- Covers the live supply terminals of a three-pole fuse switch and carries three arc chambers.
- Lengths run outward from the middle of the fuses, heights from the mounting plate. Poles at 0 and ±57.
- Housing: side walls 161.2 apart, end at 110, snap ledges facing down at height 15.5, lengths 71 to 89. Walls 3.8 thick stand between the poles.
- Live jaws: 46 to 64, tops at 62. Fuse blades, 6 thick, swing down into them, tips to 70. Fuse bodies reach 38.8 at rest.
- Arc chambers: 34 wide, 47.5 long, mouths at 42. They clip through a 2 mm plate by 20 mm legs at their sides, and blow gas down at 84 to 87.
- Cables to 120 mm² leave through the end.
- No finger may touch the jaws. A screwdriver from the front must free the shield.
- 30,000 a year; flame-retardant.

A finger must stop short of jaws that start at 46, so the front apron stands at 39.2 and its blade slots are only 6.6 mm wide, flared at the top to lead the blades in.

The shield is one moulding in flame-retardant PA6-GF30. Its 2 mm deck lies at height 65.5, just over the jaws, with holes for the chambers' legs. Gas must not blow toward the hand, so a 24 x 5 mm duct runs under the deck from each chamber and out through the end wall.

Each cable opening is 35 mm wide and closed by an arched break-out on three 2 mm bridges, with 1.8 mm slits round it. One mould slide can form these and the ducts, since both face the end. The break-out reaches down to height 13.8: if it ended at 27, 35 x 14 mm would stay open below it, and a 12 mm finger would reach the live terminals. Under the end wall a finger meets the housing's terminal floor, which ends at 101; the 7 mm between floor and wall is too narrow to turn up into.

A break-out is removed only for its cable. From then until the cable fills the opening, a finger can pass and the supply must stay off. A thin cable leaves room for a finger beside it: there a cover must close the rest of the opening, which ends at height 46, and leave the gas ducts free, from 58.5 up. The model has no such cover.

Two legs carry 1.2 mm barbs that snap under the housing's ledges. A sloped slot in each leg guides a screwdriver that wedges the barb free.

The model, in build123d:

```python
"""Upper shield."""

from math import radians, tan
from build123d import *

WALL = 2.5
DRAFT = 0.5
PLAY = 0.2
CORNER_R = 0.8
END = 115
PITCH = 57
POLES = (-PITCH, 0, PITCH)
PARTINGS = (-PITCH / 2, PITCH / 2)  # the walls between the poles
FUSE_Y = 5
BLADE_Z = 42  # lower edge of the blades
STRAP_Z = 18
JAW_IN, JAW_OUT = 46, 64  # 6 further out than an open NH1 base has it, so that a finger in the shield's slot falls short
FLOOR_END = 101
PHASE_T = 3.8
DECK, DECK_T, LEDGE_Z, LEDGE_W = 65.5, 2, 62.5, 2.5
SHIELD_X, SHIELD_Z = 79.9, 13
APRON, APRON_T, APRON_Z = 39.2, 1.7, 19  # clear of the swing of the largest NH1 body, 75 x 52 x 53
RELIEF, RELIEF_Z = 2.8, 51  # not used here: only the load end's apron leans back for that swing
SLOT_W, SLOT_END, SLOT_FLARE, LIP_H, LIP_T = 6.6, 80, 1.6, 4.5, 2.6
LEG, BARB, BARB_Z = (71, 89), 1.2, STRAP_Z - WALL - PLAY
PRY_W, PRY_Z = 7, 34  # a screwdriver goes down this slot in each leg, and wedges the barb free
PORT_W, PORT_Z, PORT_SIDE, PORT_TOP = 35, 27, 42.5, 46
SLIT, BRIDGE = 1.8, 2  # round the break-out; no finger passes the slit
CHUTE_AT, CHUTE_X, CHUTE_L, CHUTE_H, CHUTE_T, CHUTE_LEG, CHUTE_SLOT = 42, 17, 47.5, 22.5, 2, 20, 11
PLATE_L = 41
NOTCH_L = 29
DUCT_W, DUCT_H, DUCT_T = 24, 5, 1.2  # the gas leaves under the deck, by the supply end
FAR = 200  # beyond the product


def lean(height):
    return height * tan(radians(DRAFT))


def span(middle, width):
    return middle - width / 2, middle + width / 2


def polygon(points):
    face = Face(Wire.make_polygon(points))
    return face if face.normal_at().Z > 0 else Face(Wire.make_polygon(points[::-1]))


def rectangle(us, vs):
    return [(us[0], vs[0]), (us[1], vs[0]), (us[1], vs[1]), (us[0], vs[1])]


def prism(outline, axis, start, end, draft=DRAFT):
    """An outline in the other two axes, extruded from start to end; it narrows by the draft on the way."""
    face = polygon(outline) if isinstance(outline, list) else outline.face()
    plane, way = {"x": (Plane.YZ, 1), "y": (Plane.XZ, -1), "z": (Plane.XY, 1)}[axis]
    rise = (0, 0, abs(end - start))
    solid = Solid.extrude_taper(face, rise, draft) if draft else Solid.extrude(face, rise)
    return plane.offset(way * start).location * (solid if way * (end - start) > 0 else solid.mirror(Plane.XY))


def block(xs, ys, zs, axis="z", draft=DRAFT):
    """A box that narrows along the axis, from the first value of that axis to the second."""
    ranges = {"x": xs, "y": ys, "z": zs}
    ends = ranges.pop(axis)
    return prism(rectangle(*ranges.values()), axis, *ends, draft)


def box(xs, ys, zs):
    return block(xs, ys, zs, draft=0)


def both(*shapes):
    return [*shapes, *(shape.mirror(Plane.YZ) for shape in shapes)]


def apron_relief(inset):
    foot = APRON + inset
    return prism([(0, RELIEF_Z), (foot, RELIEF_Z), (foot + RELIEF, DECK), (0, DECK)], "x", -FAR, FAR, 0)


def shield_hull(reach, supply):
    with BuildPart() as hull:
        add(block((-SHIELD_X, SHIELD_X), (APRON, reach - lean(SHIELD_Z)), (SHIELD_Z, DECK)))
        add(box((-FAR, FAR), (reach - LEDGE_W - lean(DECK - SHIELD_Z), FAR), (LEDGE_Z, FAR)), mode=Mode.SUBTRACT)
        fillet(hull.edges().group_by(Axis.Z)[-1].sort_by(Axis.Y)[1:], CORNER_R)
        if not supply:
            add(apron_relief(0), mode=Mode.SUBTRACT)
    return hull.part


def shield_room(reach, supply):
    xs, front = span(0, 2 * (SHIELD_X - DECK_T)), APRON + APRON_T
    ledge = box((-FAR, FAR), (reach - LEDGE_W - DECK_T - 0.5, FAR), (LEDGE_Z - DECK_T, FAR))
    room = block(xs, (front, reach - DECK_T - lean(SHIELD_Z)), (SHIELD_Z, DECK - DECK_T)) - ledge
    return room if supply else room - apron_relief(APRON_T)


def shield_slots(supply):
    """What is open from above: flared slots for the blades, the ways to the barbs, and the holes under the arc chutes."""
    top, low = DECK + (CHUTE_H if supply else LIP_H), BLADE_Z - 1.5
    knee = SLOT_W / 2 + lean(top - low)
    side = [(SLOT_W / 2, low), (knee, top - 2 * SLOT_FLARE), (knee + SLOT_FLARE, top)]
    blade = prism(side + [(-u, v) for u, v in side[::-1]], "y", APRON - 3, FAR, 0)
    pole = [blade & block((-FAR, FAR), (0, JAW_OUT if supply else SLOT_END), (top, low))]
    if supply:
        deck, back = (DECK - DECK_T, DECK), CHUTE_AT + CHUTE_L - CHUTE_T
        pole += both(box((CHUTE_X - CHUTE_T - 0.1, CHUTE_X + 1), (CHUTE_AT - 0.1, CHUTE_AT + CHUTE_LEG + PLAY), deck))
        pole += [box(span(0, CHUTE_SLOT), (CHUTE_AT, CHUTE_AT + NOTCH_L + 2), deck), box(span(0, DUCT_W - 1), (CHUTE_AT + PLATE_L - 1, back), deck)]
    inner, middle = SHIELD_X - PRY_W, sum(LEG) / 2
    ramp = [(inner - 1, PRY_Z), (SHIELD_X - 1.6, PRY_Z), (SHIELD_X + 1, PRY_Z - 7), (SHIELD_X + 1, DECK), (inner - 1, DECK)]
    pry = prism(ramp, "y", *LEG, 0) & block((inner, FAR), span(middle, PRY_W), (DECK, 0))
    return [Pos(x, 0) * cut for x in POLES for cut in pole] + both(pry)


def gas_ducts(reach):
    """From behind each chute's plates, under the deck and out through the end wall."""
    return [block(span(x, DUCT_W), (reach + 10, CHUTE_AT + PLATE_L - 1.5), (DECK - DECK_T - DUCT_H, DECK - DECK_T + 0.4), "y") for x in POLES]


def port(x):
    """The outline of a cable opening with its break-out gone."""
    left, right = span(x, PORT_W)
    with BuildSketch() as arch:
        with BuildLine():
            Polyline((left, PORT_SIDE), (left, SHIELD_Z - 1), (right, SHIELD_Z - 1), (right, PORT_SIDE))
            ThreePointArc((right, PORT_SIDE), (x, PORT_TOP), (left, PORT_SIDE))
        make_face()
    return arch.sketch


reach = END - FUSE_Y
supply = True

with BuildPart() as part:
    add(shield_hull(reach, supply))
    add(shield_room(reach, supply), mode=Mode.SUBTRACT)
    # the sides are open but for the legs and the corners, and the apron straddles the phase walls
    add([block((-FAR, FAR), ys, (SHIELD_Z, LEDGE_Z - 4)) for ys in ((APRON + APRON_T + 2, LEG[0]), (LEG[1], FLOOR_END + 1))], mode=Mode.SUBTRACT)
    add(box((-FAR, FAR), (0, JAW_OUT), (0, APRON_Z)), mode=Mode.SUBTRACT)
    add([block(span(x, PHASE_T + 2 * PLAY), (0, JAW_IN), (SHIELD_Z, DECK - DECK_T)) for x in PARTINGS], mode=Mode.SUBTRACT)
    root, tip = SHIELD_X - 0.5, SHIELD_X + BARB
    add(both(prism([(root, SHIELD_Z), (SHIELD_X, SHIELD_Z), (tip, BARB_Z - 0.5), (tip, BARB_Z), (root, BARB_Z)], "y", LEG[0] + 0.5, LEG[1] - 0.5, 0)))
    for x in POLES:
        with BuildSketch() as opening:  # the break-out hangs on three bridges, and shuts the opening down to the shield's foot
            add(port(x))
            with BuildSketch(mode=Mode.SUBTRACT):
                add(offset(port(x), -SLIT, kind=Kind.INTERSECTION, mode=Mode.PRIVATE))
                add([polygon(rectangle(span(x, PORT_W), (PORT_Z, PORT_Z + BRIDGE))), polygon(rectangle(span(x, BRIDGE), (PORT_SIDE, PORT_TOP + 1)))])
        add([prism(face, "y", reach - 4, reach + 1, 0) for face in opening.faces()], mode=Mode.SUBTRACT)
        if supply:  # the walls before and behind each arc chute, and those of its duct
            add(block(span(x, 2 * CHUTE_X), (APRON + lean(DECK - SHIELD_Z), CHUTE_AT - 0.1), (DECK, DECK + CHUTE_H)))
            add(block(span(x, 2 * CHUTE_X), span(CHUTE_AT + CHUTE_L + 1, 2 - 2 * PLAY), (DECK, DECK + WALL)))
            add(block(span(x, DUCT_W + 2 * DUCT_T), (CHUTE_AT + PLATE_L - 3.5, reach - 1), (DECK - 1, DECK - 2 * DECK_T - DUCT_H)) & shield_hull(reach, supply))
        else:  # lips round the blade's slot
            add(block(span(x, SLOT_W + 2 * LIP_T), (APRON + RELIEF + 1.5, SLOT_END + DECK_T), (DECK, DECK + LIP_H)))
    add(shield_slots(supply) + (gas_ducts(reach) if supply else []), mode=Mode.SUBTRACT)

result = part.part
```
